This part stays under a sprayer's hub plate and shuts the 4.3 L liquid tank that hangs from it. Heights run down from the plate: four M4 studs enter on a 30 mm radius, at 45° to the x axis; a union nut with an 80.5 mm hole occupies 14 to 48 mm, and its 6 mm lip must pull on this part; the tank's rim, of 80 mm bore and 96 mm outside, stands at 27 mm under a 3 mm foam ring squeezed to 2 mm. Suction leaves toward +x and air toward −x, above the nut, through M6 fittings 9 mm across flats; a pick-up hose and a float vent screw in from below, also M6. A hard landing pulls with about 0.8 kN. It meets crop chemicals; 60 a year.

Acetal stands up to common sprays and takes clean threads. At 60 a year it is turned from bar.

An 80 mm body passes through the nut. Below it a 92 mm flange, 5 mm thick, gives the nut's lip a shoulder at 20 mm and the foam a seat at 25 mm. A 79 mm spigot centres the tank's mouth.

Each liquid or air path must turn a corner. A side port at 7 mm down meets a vertical port 20 mm from the axis, so two plain drillings make each path. Flats 76 mm apart let the side fittings seal. At that height their hexagons clear the nut.

The body is solid for 18 mm, then recessed to save weight. The studs screw into brass inserts in holes 9.5 mm deep, which do not break through. In a landing each carries about 0.2 kN.

The model, in CadQuery:

```python
"""Tank head. It stays under the lower plate and shuts the tank; liquid and air leave by its sides, outside the hub."""

import cadquery as cq

POWER_POST_R = 30
NECK_MOUTH = 80
COLLAR_TOP = -14
COLLAR_LIP = 6
HEAD_D, HEAD_AF, HEAD_FLANGE_D, HEAD_FLANGE_T, HEAD_SPIGOT_H = 80, 76, 92, 5, 6
HEAD_RECESS_D, HEAD_ROOF, PORT_X, PORT_Z = 68, -18, 20, -7
PORT_THREAD = 6
PORT_DRILL = 5
PORT_THREAD_L = 6
STUD_INSERT = (5, 8)
HEAD_SHOULDER = COLLAR_TOP - COLLAR_LIP
HEAD_SEAT = HEAD_SHOULDER - HEAD_FLANGE_T
DOWN = (0, 0, -1)

SPIGOT_D, HEAD_END = NECK_MOUTH - 1, HEAD_SEAT - HEAD_SPIGOT_H
HEAD = [(0, 0), (HEAD_D / 2, 0), (HEAD_D / 2, HEAD_SHOULDER), (HEAD_FLANGE_D / 2, HEAD_SHOULDER), (HEAD_FLANGE_D / 2, HEAD_SEAT), (SPIGOT_D / 2, HEAD_SEAT),
        (SPIGOT_D / 2, HEAD_END + 1), (SPIGOT_D / 2 - 1, HEAD_END), (HEAD_RECESS_D / 2, HEAD_END), (HEAD_RECESS_D / 2, HEAD_ROOF), (0, HEAD_ROOF)]
SIDE_PORTS = [cq.Plane((side * HEAD_AF / 2, 0, PORT_Z), DOWN, (side, 0, 0)) for side in (1, -1)]  # to the pump, to the air
ROOF_PORTS = [cq.Plane((side * PORT_X, 0, HEAD_ROOF), (side, 0, 0), DOWN) for side in (1, -1)]  # pick-up, float vent
PORT_DEPTHS = (HEAD_AF / 2 - PORT_X + 2, PORT_Z - HEAD_ROOF)

head = (
    cq.Workplane("XZ")
    .polyline(HEAD)
    .close()
    .revolve(360, (0, 0, 0), (0, 1, 0))
    .copyWorkplane(cq.Workplane("XY"))
    .rarray(HEAD_AF + HEAD_D, 1, 2, 1)  # flats for the hose tails' seals
    .rect(HEAD_D, HEAD_D)
    .cutBlind(COLLAR_TOP)
    .copyWorkplane(cq.Workplane("XY"))
    .polarArray(POWER_POST_R, 45, 360, 4)
    .hole(STUD_INSERT[0], STUD_INSERT[1] + 1.5)
)
for ports, depth in zip((SIDE_PORTS, ROOF_PORTS), PORT_DEPTHS):
    for port in ports:
        head = head.copyWorkplane(cq.Workplane(port)).hole(PORT_THREAD, PORT_THREAD_L + 2)
        head = head.copyWorkplane(cq.Workplane(port)).hole(PORT_DRILL, depth)

result = head
```
